Two parallel rails, their inner faces 82 mm apart, carry and guide 160 mm square pallets on flat belts through an assembly cell; 40 rails are needed a year. Taking each rail's inner lower edge as datum, the belt is 25 wide and 1.5 thick with its middle 20 out, its carrying run slides at a height of 92 and its return run passes between 8.5 and 10. A fixed wheel housing closes one end, held by M6 screws at (21, 34) and (21, 70), and an adjustable one begins 1,728 further on; the fixed ends of the two rails lie side by side. Cross ties on the inner face and belt tensioners and sensors along both faces are held by M6 screws at height 57, at places set during assembly.

Everything the rail does is the same along its length, so the shape belongs in an extruded section. Aluminium 6063 is cut to 1,720 and anodised, which leaves 8 mm for the belt's take-up.

The body is 50 wide and 92 high, and its top is the belt's slide. An outer lip rises to 109. Its inner side is 40 from the datum, so the two lips stand 82 + 80 = 162 apart and give the pallet 2 mm of play. The returning belt runs in a channel open below, out of reach of the ties.

A T-slot at height 57 in each face lets ties, tensioners and sensors be moved without drilling. Closed chambers between thin walls save weight.

Two screw ports run through the section and are tapped M6, 20 deep, at both ends. The same rail, turned end for end, then serves either side.

The model, in CadQuery:

```python
"""Conveyor rail."""

import cadquery as cq

CONVEYOR_Y = (-780, 940)
SIDE_W, SIDE_H, LIP_W, LIP_H, SLOT_Z = 50, 92, 10, 109, 57
CONVEYOR_PORTS = [(21, 34), (21, 70)]  # screw ports of the profile


def across(level):
    """The sketch plane across the rail, at a level on y."""
    return cq.Workplane("XZ", origin=(0, level, 0))


def make_conveyor_rail():
    def t_slot(x, way):
        return [(x + way * u, SLOT_Z + v) for u, v in ((-1, -4.1), (2.5, -4.1), (2.5, -8), (8.5, -8), (8.5, 8), (2.5, 8), (2.5, 4.1), (-1, 4.1))]

    length = CONVEYOR_Y[1] - CONVEYOR_Y[0]
    half = length / 2
    rail = (
        across(half)
        .polyline([(0, 0), (SIDE_W, 0), (SIDE_W, LIP_H), (SIDE_W - LIP_W, LIP_H), (SIDE_W - LIP_W, SIDE_H), (0, SIDE_H)])
        .close()
        .pushPoints(CONVEYOR_PORTS)
        .circle(2.5)
        .extrude(length)
    )
    for x, way in ((0, 1), (SIDE_W, -1)):
        rail = rail.cut(across(half).polyline(t_slot(x, way)).close().extrude(length))
    for x0, x1, z0, z1 in ((4, SIDE_W - 4, -1, 26), (12, SIDE_W - 12, 42, 62), (4, SIDE_W - 4, 78, SIDE_H - 4), (4, 13, 30, 38), (29, SIDE_W - 4, 30, 38),
                           (29, SIDE_W - 4, 68.5, 74), (SIDE_W - LIP_W + 3, SIDE_W - 3, SIDE_H, LIP_H - 3)):
        rail = rail.cut(across(half).moveTo((x0 + x1) / 2, (z0 + z1) / 2).rect(x1 - x0, z1 - z0).extrude(length))
    for end in (-1, 1):
        rail = rail.cut(across(end * half).pushPoints(CONVEYOR_PORTS).circle(6 / 2).extrude(end * 20))
    return rail


result = make_conveyor_rail()
```
